A robot's left upper arm is a hollow blade round a steel spine 4.76 mm thick; this rear half covers z below 0, the spine's mid-plane, and 500 are needed a year. With x outward from the robot's middle and y up the arm from the shoulder's axis, the front half's edge runs (172,50), (197,31), (219,-3), (238,-52), (251,-102), (259,-153), (264,-202), (266,-243), (264,-273), (260,-290), (254,-298), then back by (247,-298), (241,-289), (236,-272), (231,-243), (221,-205), (208,-160), (196,-114), (187,-78), (181,-58), (177,-51), (172,-48). M4 threads in the front half wait behind spine holes at (208,-55), (234,-155) and (247,-226); a 40 mm shaft flange enters along x at y 0, and a 24 mm elbow rod enters from (205,-258), running outward and 4 degrees downward; the spine takes the 70 N that a visitor may pull, the shell only knocks.

The spine carries the pull, so this half can be a thin cover: ABS, injection moulded, 2.5 mm wall, painted. It is 47 mm deep at the shoulder and thins to 5 mm at its lower end, which gives the arm its blade shape. The flanks lean in by 2.5 degrees and the ends by 1 and 3 degrees, so it leaves the mould straight.

The screws must reach past the spine from the bottom of a deep shell. Each has a well with an 8.5 mm bore for the 7 mm head. Its 2.5 mm floor rests on the spine, 2.4 mm from the seam. M4x12 screws then suffice at all three places, although the shell's depth differs, and they clamp against steel.

The root has half of a 44 mm opening, 2 mm clear of the shaft's flange. The elbow notch is 24.6 mm across for the 24 mm rod. The inner corners of the end walls have a 1.5 mm radius.

CAD program (CadQuery, mm):

```python
"""Left arm rear."""

import math
import cadquery as cq


def tan(degrees):
    return math.tan(math.radians(degrees))


PLATE = 4.76
CLEAR = {3: 3.4, 4: 4.5, 5: 5.5, 6: 6.6, 8: 9}  # ISO 273 medium
MOULDED = 2.5
COVE = 1.5  # inside corners of moulded walls
WELL_D, WELL_WALL = 8.5, 1.8  # moulded screw wells
ELBOW_TILT = 4
ARM_X, ELBOW_X, ELBOW_Y = 172, 205, -258
UPPER_ARM = [((ARM_X, -48), (ARM_X, 50), 47), ((177, -51), (197, 31), 47), ((181, -58), (219, -3), 46), ((187, -78), (238, -52), 45), ((196, -114), (251, -102), 43),
             ((208, -160), (259, -153), 39), ((221, -205), (264, -202), 33), ((231, -243), (266, -243), 27), ((236, -272), (264, -273), 21), ((241, -289), (260, -290), 13), ((247, -298), (254, -298), 5)]
ARM_SCREWS = [(208, -55), (234, -155), (247, -226)]
ARM_ROOT_HOLE = 44
LINK_STUB = 24
TILT = math.radians(ELBOW_TILT)
ELBOW = cq.Plane(
    origin=(ELBOW_X, ELBOW_Y, 0),
    xDir=(-math.sin(TILT), -math.cos(TILT), 0),
    normal=(math.cos(TILT), -math.sin(TILT), 0),
)
LINK_SCREW = 44


def section(plane, half, high, n, slope=0.0):
    """An outline on the plane, half to each side and high above its base line. n: 2 an ellipse, 4 nearly square. Its sides lean in by slope."""
    lean = slope * high
    turns = [k * math.pi / 400 for k in range(401)]
    rise = [math.sin(t) ** (2 / n) if 0 < k < 400 else 0 for k, t in enumerate(turns)]
    fine = [cq.Vector((half - lean * r) * math.copysign(abs(math.cos(t)) ** (2 / n), math.cos(t)), high * r, 0) for t, r in zip(turns, rise)]
    run = [0.0]
    for a, b in zip(fine, fine[1:]):
        run.append(run[-1] + (b - a).Length)
    points = [fine[0]]
    for k in range(1, 12):
        s = run[-1] * k / 12
        i = sum(r <= s for r in run) - 1
        points.append(fine[i] + (fine[i + 1] - fine[i]) * ((s - run[i]) / (run[i + 1] - run[i])))
    points.append(fine[-1])
    ways = [cq.Vector(-lean, way * high, 0).normalized() * (run[-1] / 12) for way in (1, -1)]
    arch = cq.Edge.makeSpline(points, tangents=ways, parameters=[float(k) for k in range(13)], scale=False)
    base = cq.Edge.makeLine(cq.Vector(-half, 0, 0), cq.Vector(half, 0, 0))
    return cq.Wire.assembleEdges([arch, base]).moved(cq.Location(plane))


def upper_arm_form(wall=0.0):
    """Half of the upper arm, above its seam; with wall, the room inside it."""
    rows = [(*inner, *outer, depth) for inner, outer, depth in UPPER_ARM]
    share = wall / MOULDED
    rows[0] = (rows[0][0] + wall, rows[0][1], rows[0][2] + wall, rows[0][3] - wall * 0.7, rows[0][4])
    rows[-1] = tuple(a + (b - a) * 0.35 * share for a, b in zip(rows[-1], rows[-2]))
    wires = []
    for k, (x0, y0, x1, y1, depth) in enumerate(rows):
        across = cq.Vector(x1 - x0, y1 - y0, 0)
        up = cq.Vector(tan(1) * (k == 0), tan(3) * (k == len(rows) - 1), 1)  # both ends have draft
        plane = cq.Plane(origin=((x0 + x1) / 2, (y0 + y1) / 2, -share), xDir=across, normal=across.cross(up))
        wires.append(section(plane, across.Length / 2 - wall * 1.05, depth - wall + share, 2.3, tan(2.5)))
    return cq.Workplane(obj=cq.Solid.makeLoft(wires))


def boss(height, d):
    """A drafted post that widens from its end on z = 0 toward the wall."""
    return cq.Solid.makeCone(d / 2, d / 2 + height * tan(0.75), height)


def limb_half(form, screws, spine, cove):
    """Half a limb, with screw wells that reach down to its spine. cove rounds the inside of its end walls."""
    seats = [(x, y, spine / 2) for x, y in screws]
    room = form(MOULDED).edges().filter(lambda e: e.Center().z > 0).fillet(cove)
    for seat in seats:
        room = room.cut(boss(60, WELL_D + 2 * WELL_WALL).translate(cq.Vector(*seat)))
    half = form().cut(room)
    for x, y, z in seats:
        half = half.cut(boss(60, WELL_D).translate(cq.Vector(x, y, z + MOULDED)))
        half = half.cut(cq.Workplane(origin=(x, y, z)).circle(CLEAR[4] / 2).extrude(1.5 * MOULDED, both=True))
    return half


root_notch = cq.Workplane("YZ", origin=(ARM_X + 5, 0, 0)).circle(ARM_ROOT_HOLE / 2).extrude(-8)
link_notch = cq.Workplane(ELBOW).workplane(offset=LINK_SCREW).circle((LINK_STUB + 0.6) / 2).extrude(-22)

half = (
    limb_half(upper_arm_form, ARM_SCREWS, PLATE, COVE)
    .cut(root_notch)
    .cut(link_notch)
    .mirror("XY")
)

result = half
```
